A forearm passes through a turning ring, and the ring's ball bearing has to be clamped from the front. Design the piece that does it.

Datum: the ring's front face, which is flat from 90 to 99 mm in diameter and may be tapped. The bearing's inner race sits round it, 100 to 105.6 mm, and stands 0.03 mm proud. The outer race begins at 110.4 mm and must stay free. A fixed cover round you ends 3 mm ahead of the datum.

A wrist bridge bolts to the ring through your piece, with four M2.5 screws on a 95 mm circle at 25°, 55°, 125° and 155° from horizontal. A rubber lip, flush with the cover's front, will be cut to wipe your outside. At its top corners the bridge reaches 55.5 mm from the axis, across that lip, and must not rub on it. The hand tilts the bearing with about 5 N m. Bare skin may touch the bore, which must stay 90 mm clear. Yearly need: 20.

This is a flat ring, turned from aluminium tube and drilled on the mill. The bore is 90 mm, with a 0.5 mm radius at the front where skin can touch it. The outside is 105 mm: it covers 2.5 mm of the inner race, stays clear of the outer one, and gives the rubber lip a turned surface.

At 3.5 mm thick it stands 0.5 mm ahead of the fixed cover, so the bridge's corners pass over the rubber lip without rubbing. Screwed down, it springs over the race's 0.03 mm and clamps it.

The bridge's four screws clamp only the upper half. Three countersunk M2 screws at 190°, 270° and 350° hold the lower half, and keep the bearing together when the bridge is off. They lie on a 95.5 mm circle. On 95 mm their 4.5 mm heads would cut into the rounded edge of the bore.

The model, in CadQuery:

```python
"""Inner retainer. The origin is on the axis, in its front face; x runs back to the ring, whose front face is at x = 3.5, and z is up."""

import math
import cadquery as cq

CLEAR = {1.6: 1.8, 2: 2.2, 2.5: 2.7, 3: 3.4, 5: 5.5, 6: 6.6}  # ISO 273 clearance holes
SUNK_HEAD = 2.24  # ISO 10642 head diameter over thread diameter
RING_BORE = 90
RETAINER_MOUTH_R = 0.5
INNER_RETAINER_D, INNER_RETAINER_T, INNER_PCD, BRIDGE_PCD = 105, 3.5, 95.5, 95
BRIDGE_ANGLES = (25, 55, 125, 155)
INNER_ANGLES = (190, 270, 350)


def polar(r, angle):
    return r * math.cos(math.radians(angle)), r * math.sin(math.radians(angle))


ring = (
    cq.Workplane("YZ")
    .circle(INNER_RETAINER_D / 2)
    .circle(RING_BORE / 2)
    .extrude(INNER_RETAINER_T)
    .faces("<X")
    .edges(cq.selectors.RadiusNthSelector(0))
    .fillet(RETAINER_MOUTH_R)
)

# The holes start in the front face; local x is z and local y is y, so angles count from 90
ring = (
    ring.copyWorkplane(cq.Workplane("ZY"))
    .pushPoints([polar(BRIDGE_PCD / 2, 90 - angle) for angle in BRIDGE_ANGLES])
    .hole(CLEAR[2.5])
)
ring = (
    ring.copyWorkplane(cq.Workplane("ZY"))
    .pushPoints([polar(INNER_PCD / 2, 90 - angle) for angle in INNER_ANGLES])
    .cskHole(CLEAR[2], SUNK_HEAD * 2, 90)
)

result = ring
```
